In the vertical axis of a small robot, a locknut clamps the ball screw's bearings. This part passes the nut's force to them through a fixed plate. Distances are from the outer face of the bearing's inner ring, toward the nut.

- Shaft: 8 mm; its M8 x 1 thread begins at 5 mm.
- Bearing: 8 x 22 x 7 mm; the inner ring's face is 12.5 mm across. The outer ring and seal must not be touched.
- Fixed plate: outer face at 6 mm, with a 17 mm bore round the shaft.
- Locknut: 14 mm across flats, turning with the shaft at up to 3,000 rpm.
- Load: 1,070 N of thrust on top of the nut's preload.
- 100 a year.

A plain ring does this job. It is turned from free-cutting steel, drilled, parted off and faced to length; its two faces must be parallel, or the nut would bend the shaft.

The length is 7 mm. That carries the nut 1 mm past the fixed plate, so the turning nut can't rub on it, and leaves it fully on the thread.

The outside diameter is 12 mm. It stays within the 12.5 mm face of the inner ring, clear of the seal, and has 2.5 mm of air all round in the plate's bore. The hole is 8.1 mm, which slides over thread and shaft.

The ring's section is π/4 x (12² - 8.1²) = 62 mm², so the thrust adds only 17 MPa to the preload.

The part in FreeCAD (millimetres):

```python
"""Slim spacer."""

import FreeCAD as App
import Part
from FreeCAD import Vector

screw = 12
block = (48, 78)
retainer = (32, 4)
fixed = (8, 22, 7)
SPIGOT, NIP_GAP = 1.5, 0.5  # a retainer's spigot clamps the outer rings while its flange stays off the block

bearing_face = block[0] + SPIGOT
locknut_seat = block[0] - NIP_GAP - retainer[1] - 1

length = bearing_face - locknut_seat
boss = Part.makeCylinder(screw / 2, length)
bore = Part.makeCylinder((fixed[0] + 0.1) / 2, length + 2, Vector(0, 0, -1))

result = boss.cut(bore)
Part.show(result)
```
